A mouse socket has to sit behind a window in the side wall of a sheet-metal console. Design the piece that carries it and closes the rest of the window. Origin: where the wall's inner face meets the floor, at the window's middle; x outward, y along the wall, z up.

1. The window is 46 wide and 23 mm high, centred at z 22.6, in a wall 1.9 mm thick.
2. The bought USB-A socket comes from inside. Its snout is 13.2 x 5.8 mm and 1.9 mm long. Two M3 threads lie 29 mm apart, level with the snout.
3. Nothing but the plug may stand out beyond the wall.
4. The floor has 4 mm holes at x -14, y ±18, with access from below.
5. Plugging in pushes with up to 35 N.
6. Height available above the floor: 42 mm. Yearly need: 500.

An angle folded from 1.9 mm 5052 aluminium does both jobs: its upright lies flat against the wall's inner face, and its foot is screwed to the floor.

The upright is 56 mm long and 38 mm high. It overlaps the window by 5 mm at each side and 3.9 mm above, so no gap shows. The mouth, 15 x 7.5 mm, clears the snout by about 0.9 mm all round, and the snout ends flush with the upright's face. Two 3.4 mm holes take the socket's screws from outside. Low button heads, 1.65 mm high, stay within the wall's 1.9 mm.

The foot reaches 22 mm inward. Its two 4.2 mm holes take clinch nuts, so the screws can come from below.

A 35 N push at 22.6 mm height bends the upright at 35 x 22.6/(56 x 1.9²/6) = 23 MPa, little for this sheet. The piece is laser cut, folded with an inside radius of one thickness, and powder coated.

The part in CadQuery (millimetres):

```python
"""USB bracket."""

import cadquery as cq

FOOT_H = 3.5
SHEET = 1.9
FLOOR_Z = FOOT_H + SHEET
M3_CLEAR = 3.4
USB_Z = 28
USB_MOUTH = (15, 7.5)
USB_PITCH = 29
USB_BRACKET = (56, 38, 22)
BRACKET_HOLES = [(-14, -18), (-14, 18)]
STANDOFF_D = 4.2


def make_bracket(length, height, foot):
    """Backs a window in a wall. The origin is where the wall's inside would meet the floor, and x points out."""
    body = (
        cq.Workplane("XZ")
        .moveTo(-foot, 0)
        .lineTo(-2 * SHEET, 0)
        .tangentArcPoint((0, 2 * SHEET), relative=False)
        .lineTo(0, height)
        .lineTo(-SHEET, height)
        .lineTo(-SHEET, 2 * SHEET)
        .tangentArcPoint((-2 * SHEET, SHEET), relative=False)
        .lineTo(-foot, SHEET)
        .close()
        .extrude(length / 2, both=True)
    )
    holes = cq.Workplane("XY").pushPoints(BRACKET_HOLES).circle(STANDOFF_D / 2).extrude(SHEET)
    return body.cut(holes)


usb_plane = cq.Workplane("YZ", origin=(0, 0, USB_Z - FLOOR_Z))
mouth = usb_plane.rect(*USB_MOUTH).extrude(-SHEET).edges("|X").fillet(0.5)
screws = usb_plane.rarray(USB_PITCH, 1, 2, 1).circle(M3_CLEAR / 2).extrude(-SHEET)

result = make_bracket(*USB_BRACKET).cut(mouth).cut(screws)
```
